- Side skin of a carrier's rear pedestal, left and right alike. It holds a charging block or a plain buffer, and above that a panel.
- Datum: vehicle centre line, floor, and the pedestal's mid-length.
- It covers two end walls whose outer faces are 180 mm apart. Outer surface: upright at 335 mm from the centre line, from 247 to 312 mm high, then leaning 30° inward to a top plate at 520 to 530 mm.
- Block: 180 × 32 mm, centred 287 mm high, with M5 screws at ±60 mm and 14 mm stud collars at ±25 mm.
- Panel: 160 × 194 mm, centred 112 mm up the slope from the knee, with M4 screws at ±73 and ±90 mm. Devices and nuts behind it fill 126 × 134 mm about its centre, to 32 mm deep.
- Load: light brush pressure and hands on switches.
- 160 a year.

This is a skin with light loads, so 2 mm S235 is enough, laser-cut with one 30° bend and welded to the end walls. The slope is 250 mm long, which brings its top to 528 mm, beside the top plate's edge.

The panel's devices need a way in. An opening of 134 × 168 mm clears them and leaves 23 mm of sheet on each side. The four panel screws fall just outside its corners, where 6 mm holes take M4 weld nuts: 2 mm of sheet is too thin for a thread.

Below the knee, two 7 mm holes take M5 weld nuts for the block, and two 15 mm holes clear its stud collars. All holes are symmetrical about mid-length, so the piece turned half round is the other side's. The buffer covers the stud holes there.

The model, in CadQuery:

```python
"""Charge cheek. Either side of the rear pedestal, open for a panel; the right one carries the charging plate, the left one a buffer.

Drawn as the right one: x runs out from the vehicle's centre line, z up from the floor, and y aft, with the pedestal's mid-length at y = 310.
"""

import math
import cadquery as cq


def polar(radius, angle):
    return radius * math.cos(math.radians(angle)), radius * math.sin(math.radians(angle))


WELD_HOLE = {4: 6, 5: 7}  # weld nuts: DIN 929
REAR_Y0, REAR_Y1 = 220, 400  # rear pedestal
PEDESTAL_X, KNEE_Z, LEAN = 335, 312, 30
CHEEK_T, CHEEK_SLOPE = 2, 250
BASE_Z1 = 250
SHELL_T = 3
SHOULDER_Z = BASE_Z1 - SHELL_T
LEDGE_X = PEDESTAL_X - CHEEK_T
PANEL_S = 112
PANEL_H = 194
REAR_Y, REAR_PANEL_W = (REAR_Y0 + REAR_Y1) / 2, 160
REAR_PANEL_SCREWS = [(73, 90), (-73, 90), (-73, -90), (73, -90)]
CHARGE_Z = 287
CHARGE_SCREWS = [(60, 0), (-60, 0)]
CHARGE_STUDS = [(25, 0), (-25, 0)]

out, up = polar(1, LEAN)

# The sheet, bent at the knee
rise, inward = polar(CHEEK_SLOPE, LEAN)
top = (PEDESTAL_X - inward, KNEE_Z + rise)
inner_knee_z = KNEE_Z - CHEEK_T * math.tan(math.radians(LEAN / 2))
cheek = (
    cq.Workplane("XZ", origin=(0, REAR_Y1, 0))
    .polyline([
        (PEDESTAL_X, SHOULDER_Z),
        (PEDESTAL_X, KNEE_Z),
        top,
        (top[0] - CHEEK_T * out, top[1] - CHEEK_T * up),
        (LEDGE_X, inner_knee_z),
        (LEDGE_X, SHOULDER_Z),
    ])
    .close()
    .extrude(REAR_Y1 - REAR_Y0)
    .edges("|Y")
    .edges(cq.selectors.NearestToPointSelector((PEDESTAL_X, REAR_Y, KNEE_Z)))
    .fillet(2 * CHEEK_T)
    .edges("|Y")
    .edges(cq.selectors.NearestToPointSelector((LEDGE_X, REAR_Y, inner_knee_z)))
    .fillet(CHEEK_T)
)

# Panel opening and its screws, on the sloping side
rise, inward = polar(PANEL_S, LEAN)
panel = cq.Plane(
    origin=(PEDESTAL_X - inward, REAR_Y, KNEE_Z + rise), xDir=(0, 1, 0), normal=(out, 0, up)
)
opening = cq.Sketch().rect(REAR_PANEL_W - 26, PANEL_H - 26).vertices().fillet(5)
cheek = cheek.cut(cq.Workplane(panel).placeSketch(opening).extrude(-CHEEK_T))
cheek = cheek.cut(
    cq.Workplane(panel)
    .pushPoints(REAR_PANEL_SCREWS)
    .circle(WELD_HOLE[4] / 2)
    .extrude(10, both=True)
)

# Charging plate's screws and studs
charge = cq.Workplane("YZ", origin=(LEDGE_X, REAR_Y, CHARGE_Z))
cheek = cheek.cut(
    charge.pushPoints(CHARGE_SCREWS).circle(WELD_HOLE[5] / 2).extrude(CHEEK_T, combine=False)
)
cheek = cheek.cut(
    charge.pushPoints(CHARGE_STUDS).circle(15 / 2).extrude(CHEEK_T, combine=False)
)

result = cheek
```
